A door carriage is a flat upright plate that slides on two 16 mm guide rods, and a gas cylinder beside each rod lifts it. This part passes the cylinder's push to the carriage.

Datum: the plate's rear face, on the guide rod's line; x outward, y rearward.
- Guide rod: passes through at y = 15, must not touch.
- Cylinder rod: M6 thread, 16 long, at y = 49, parallel to the guide rod, with a lock nut below.
- Carriage plate: two M4 countersunk screws come through it at x = −29 and −17.
- Cabinet wall: at x = 17.
- Push: up to 48 N along the rod, either left or right; the part should fit both sides.
- Dry, clean room. 300 a year.

The screws, not the body, are the critical point. A push of 48 N at 49 mm makes 2.35 N m, which tries to tip the lug off the plate. With 12.7 mm of thickness the screws sit 6.35 mm from the upper edge, about which it tips, and share about 370 N, or 185 N each. M4 threads 14 mm deep in 6061 aluminium carry that easily; a thinner lug would load them more.

It is milled from plate. The foot spans 49 mm along the carriage, from x = −35 to 14, and the inner side tapers toward the cylinder, where less width is needed. Bending stays near 2 MPa, even beside the guide rod's hole.

That hole is 18 mm, 1 mm clear all round. The screws lie inward of it, so that their threads pass beside the hole. The M6 thread runs through the full thickness, which lets the rod's length be set before the nut is tightened. Nothing differs between top and bottom, so turning it over makes the other hand.

CAD program (CadQuery, mm):

```python
"""Lift lug."""

import math
import cadquery as cq

SLAB = 12.7  # 1/2 in plate
PITCH = {4: 0.7}  # of tapped holes
TAP_DRILL = {4: 3.3}
DRILL_POINT = 118
BAR = 40
STAND_W = 450
RAIL_X = (STAND_W - BAR) / 2
YOKE_W = 438
YOKE_BACK = -46
BLOCK_D = 30
GUIDE_D = 16
GUIDE_W = YOKE_BACK - BLOCK_D / 2
LIFT_W = -95
LUG_IN = 170
LUG_D = 60
LUG_SCREW_US = (176, 188)


def blind(part, d, depth, mouths):
    """Holes that end in the drill's point."""
    tip = depth + d / 2 / math.tan(math.radians(DRILL_POINT / 2))
    hole = (
        cq.Workplane("XY")
        .polyline([(0, 0), (d / 2, 0), (d / 2, depth), (0, tip)])
        .close()
        .revolve(360, (0, 0), (0, 1))
    )
    for x, z in mouths:
        part = part.cut(hole.translate((x, 0, z)))
    return part


def tap(part, d, depth, mouths):
    """Blind threads, drilled two pitches deeper."""
    part = blind(part, TAP_DRILL[d], depth + 2 * PITCH[d], mouths)
    return part.cut(cq.Workplane("XZ").pushPoints(mouths).circle(d / 2).extrude(-depth))


def make_lift_lug():
    """About the guide rod's line on the yoke's back, which is y = 0."""
    part = (
        cq.Workplane("XY")
        .polyline([
            (LUG_IN - RAIL_X, 0),
            (YOKE_W / 2 - RAIL_X, 0),
            (YOKE_W / 2 - RAIL_X, LUG_D),
            (-12, LUG_D),
            (LUG_IN - RAIL_X, 20),
        ])
        .close()
        .extrude(SLAB / 2, both=True)
        .edges("|Z and (not <Y)")
        .fillet(6)
    )
    part = (
        part.faces(">Z")
        .workplane(origin=(0, 0, 0))
        .pushPoints([(0, YOKE_BACK - GUIDE_W)])
        .hole(GUIDE_D + 2)
    )
    part = (
        part.faces(">Z")
        .workplane(origin=(0, 0, 0))
        .pushPoints([(0, YOKE_BACK - LIFT_W)])
        .hole(AIR_CYLINDER_ROUND_KK)
    )
    return tap(part, 4, 14, [(u - RAIL_X, 0) for u in LUG_SCREW_US])


AIR_CYLINDER_ROUND_KK = 6  # rod thread

result = make_lift_lug()
```
